Two planetary gearmotors lie side by side along the hull of a tracked model, and this part holds them and the bearings of their bevel pinions. Measured from the hull's floor and centreline, the motor axes are 17 mm up and 18.5 mm to each side. Each motor has four M3 threads on a 26 mm circle, at 45°, and a 16 mm boss 2 mm high, centred by a 2.5 mm ring. Each pinion needs two 10 x 19 x 5 bearings with centres 12.5 mm apart; its teeth push with 250 N, twice that at peak. The hull is 74 mm wide inside. Its floor has M3 clearance holes 31 mm to each side, in pairs 12 mm apart lengthwise. A tray rests 35 mm up, on two M2 screws 4 mm either side of centre. Ahead of the motor faces 24 mm are free. We need 50 a year.

Both pinions need bearings in line with their motors, so one thick plate with two through bores does the whole job. I saw it from 6061 flat bar, then drill and ream; nothing needs contour milling. The thickness adds up from what lies in each bore: 5 + 7.5 + 5 for the bearings and the space between them, and 2.5 for the motor's ring, 20 mm in all. The bores are 18.99 mm, a light press on the outer rings. Motor screws pass right through 3.4 mm holes, which leave 1.8 mm of metal beside the bores. The plate is 70 mm wide, 2 mm clear of each wall, so it drops in past painted sides. It is 35 mm high to carry the tray. The four M3 threads in its foot are 4.8 mm deep, and their tap drill holes stay 0.8 mm clear of the motor screw holes.

The part in build123d (millimetres):

```python
"""Motor plate. Stands on the hull's floor, clear of both walls.

x runs across the hull from its centreline, y up from 28 mm below the hull's floor, z along the hull from the plate's middle.
"""

import math
from build123d import *

SIDES = (-1, 1)  # right, left
COARSE = {1.6: 0.35, 2: 0.4, 2.5: 0.45, 3: 0.5, 4: 0.7, 5: 0.8, 6: 1.0, 8: 1.25}  # thread pitches
CLEAR = {2: 2.4, 3: 3.4, 4: 4.5}  # clearance holes
AXLE_Z = 45
WALL = 2
BELLY = 26
FLOOR = BELLY + WALL
MOTOR_Y = 18.5
MOTOR_PCD = 26
MOTOR_PLATE_T = 20
MOTOR_PLATE_W = 70
PINION_BEARING_D = 19
PINION_SEAT = PINION_BEARING_D - 0.01
PLATE_SCREWS = [(x, y) for x in (-6, 6) for y in (-31, 31)]  # along and across the hull, from the plate's middle
TRAY_Z = 63
TRAY_SCREW_Y = 4
UP = (Align.CENTER, Align.CENTER, Align.MIN)


def outline(*corners, mode=Mode.ADD):
    """A polygon in the open sketch; a corner's third number is its radius."""
    with BuildSketch() as shape:
        Polygon(*[c[:2] for c in corners], align=None)
        for c in corners:
            if len(c) > 2:
                fillet(shape.vertices().sort_by_distance((c[0], c[1], 0))[0], c[2])
    add(shape.sketch, mode=mode)


def panel(low, high, r=0, mode=Mode.ADD):
    """A rectangle between two corners in the open sketch."""
    corners = (low, (high[0], low[1]), high, (low[0], high[1]))
    outline(*[(*c, r) if r else c for c in corners], mode=mode)


def rounds(d, *centres, mode=Mode.SUBTRACT):
    """Round holes, or discs, in the open sketch."""
    with Locations(*centres):
        Circle(d / 2, mode=mode)


def rod(at, way, d, length, mode=Mode.ADD):
    """A cylinder from a point along a direction in the open part."""
    with Locations(Plane(at, z_dir=way).location):
        Cylinder(d / 2, length, align=UP, mode=mode)


def bore(at, way, d, length):
    rod(at, way, d, length, Mode.SUBTRACT)


def tapped(at, way, d, depth):
    """A blind thread, with the tap drill three pitches deeper and its point."""
    core, drilled = d - COARSE[d], depth + 3 * COARSE[d]
    bore(at, way, d, depth)
    bore(at, way, core, drilled)
    with Locations(Plane(Vector(at) + Vector(way) * drilled, z_dir=way).location):
        Cone(core / 2, 0, 0.3 * core, align=UP, mode=Mode.SUBTRACT)


def circle_of(d, count, start=0):
    return [polar(d / 2, start + 360 * k / count) for k in range(count)]


def polar(r, degrees, centre=(0, 0)):
    return centre[0] + r * math.cos(math.radians(degrees)), centre[1] + r * math.sin(math.radians(degrees))


with BuildPart() as plate:
    with BuildSketch():
        panel((-MOTOR_PLATE_W / 2, FLOOR), (MOTOR_PLATE_W / 2, TRAY_Z))
        for s in SIDES:
            rounds(PINION_SEAT, (s * MOTOR_Y, AXLE_Z))
            rounds(CLEAR[3], *[(s * MOTOR_Y + y, AXLE_Z + z) for y, z in circle_of(MOTOR_PCD, 4, 45)])
    extrude(amount=MOTOR_PLATE_T / 2, both=True)
    for s in SIDES:
        tapped((s * TRAY_SCREW_Y, TRAY_Z, 0), (0, -1, 0), 2, 5.5)
    for x, y in PLATE_SCREWS:
        tapped((y, FLOOR, x), (0, 1, 0), 3, 4.8)

result = plate.part
```
